Between the ceramic body of a fuse link and each metal end plate, something must keep sand and hot gas in. Positions count from the body's axis.

- Plate: 49 mm square, corner radius 5 mm. Body end: flat to 48 mm square, round a 38 mm square cavity.
- A contact blade passes at y +1.2: 6 mm thick in x and 20 mm wide in y, both edges tapering at 30° a side to a 2 mm nose radius.
- Four 3.5 mm screws on a 39 mm square, passing 4.2 mm plate holes.
- Two M4 screws at x ±8.5, y +1.2, passing 4.5 mm plate holes. They pull a copper foot against this part from inside. The foot is brazed round the blade, level with the body's end: 31 mm wide in x, from y −10.3 to +16.2, and open round the blade's edge toward the cup.
- A brass cup at y −13.5, swelled to 5.6 mm across just behind the plate.
- Sand grains from 0.2 mm; gas at 3 bar for a moment; about 90 °C for years.
- No more than 1 mm thick.
- 200,000 a year.

Aramid paper stands the heat, insulates, and gives a little under the screws. At 0.5 mm it can be cut in one stroke of a steel-rule die.

The blade's slot is the opening that matters most, since sand lies right behind it at the blade's edge toward the cup, where the foot is open. It follows the blade with only 0.05 mm of play, far less than the smallest grain.

The other holes just clear what passes. The screw holes match the plate's, at 4.2 and 4.5 mm. The cup's hole is 6.2 mm, 0.3 mm clear of the swelled ring all round, so the ring can form against the plate without pinching the paper. Only 1.5 mm of paper then remains between that hole and the blade's slot, so one machined punch cuts both.

The outline stays 0.1 mm inside the plate's edge. About 5 mm of paper is clamped all round the cavity.

The part in CadQuery (millimetres):

```python
"""Gasket. Closes round the blade, and clears the screws and the cup."""

from math import radians, sin, tan
import cadquery as cq

BLADE_T, BLADE_W = 6, 20
BLADE_Y = 1.2  # off the body's middle, toward the base
LEAD_ANGLE, NOSE_R, FLANK_R = 30, 2, 4
PLATE_W = 49
PLATE_R = 5
GASKET_T, GASKET_INSET = 0.5, 0.1  # the screws squeeze it by about a tenth; drawn unsqueezed
GASKET_PLAY, GASKET_CUP_HOLE = 0.05, 6.2
CORNER_PITCH, CORNER_HOLE = 39, 4.2  # the hole takes up the fired body's 1% of scatter
SCREW_PITCH, SCREW_HOLE = 17, 4.5
CUP_Y = -13.5


def blade(height, grow=0, at=0):
    """The blade's section: both edges taper to a round nose that spreads the jaws."""
    x, nose, flank = BLADE_T / 2 + grow, NOSE_R + grow, FLANK_R + grow
    apex = BLADE_W / 2 - NOSE_R + nose / sin(radians(LEAD_ANGLE))
    y = apex - x / tan(radians(LEAD_ANGLE))
    return (
        cq.Workplane("XY")
        .polyline([
            (0, at - apex), (x, at - y), (x, at + y),
            (0, at + apex), (-x, at + y), (-x, at - y),
        ])
        .close()
        .extrude(height)
        .edges("<Y or >Y").fillet(nose)
        .edges("|Z and (<X or >X)").fillet(flank)
    )


CORNERS = [(x * CORNER_PITCH / 2, y * CORNER_PITCH / 2) for x in (-1, 1) for y in (-1, 1)]
SCREWS = [(x * SCREW_PITCH / 2, BLADE_Y) for x in (-1, 1)]

gasket_w = PLATE_W - 2 * GASKET_INSET

gasket = (
    cq.Workplane("XY")
    .box(gasket_w, gasket_w, GASKET_T, centered=(True, True, False))
    .edges("|Z").fillet(PLATE_R - GASKET_INSET)
    .cut(blade(GASKET_T, GASKET_PLAY, BLADE_Y))
    .faces(">Z").workplane(origin=(0, 0, 0))
    .pushPoints(CORNERS).hole(CORNER_HOLE)
    .pushPoints(SCREWS).hole(SCREW_HOLE)
    .pushPoints([(0, CUP_Y)]).hole(GASKET_CUP_HOLE)
)

result = gasket
```
